The lift ram of a forklift stands on a foot that sticks out from an upright plate. The foot needs bracing on both sides.

Datum: the front of the plate and the underside of the foot.

- The foot is a steel block 100 mm wide and 40 mm thick, welded to the plate. The ram's axis is 80 mm in front of the plate.
- The plate is 30 mm thick and ends 117 mm above the datum.
- The ram presses down with up to 50 kN, shared by both sides.
- The ram's barrel is 80 mm in diameter. A hose fitting 22 mm across comes out of its right side, on the ram's axis and 65 mm above the datum, and must stay clear.
- The carriage passes in front of the ram's axis, so nothing may reach beyond it.
- 300 a year, the same piece for left and right.

Two upright plates against the foot's flanks turn the ledge into a deep bracket. Each is 80 mm long, from the plate to the ram's axis, and stops there because of the carriage.

At the root it is 109 mm high, which leaves 8 mm of the plate above it for the weld. The moment is 50 kN × 80 mm = 4.0 kN m. Two 15 mm gussets have a modulus of 2 × 15 × 109² / 6 = 59,400 mm³, so they see 67 MPa even if the foot is ignored.

The top edge slopes down to the foot's upper face at the ram's axis. That follows the moment and also passes the hose fitting with about 6 mm to spare, so one shape serves both sides. At the plate a 12 mm flat replaces the sharp tip.

It is laser-cut from S355, flat and without holes, then welded in and painted with the mast.

CAD program (CadQuery, mm):

```python
"""Ram gusset, drawn flat: x runs toward the plate, whose front is at x = 165; y runs up, with the foot's underside at y = 195."""

import cadquery as cq

MAST_Y = (40, 165)
LOWER_CROSS_Z = (79, 312)
RAM_Y = 85
GUSSET_T = 15
FOOT_Z = 195
FOOT_T = 40

back, top = MAST_Y[1], LOWER_CROSS_Z[1] - 8
gusset = (
    cq.Workplane("XY")
    .polyline([(RAM_Y, FOOT_Z), (back, FOOT_Z), (back, top), (back - 12, top), (RAM_Y, FOOT_Z + FOOT_T)])
    .close()
    .extrude(GUSSET_T)
)

result = gusset
```
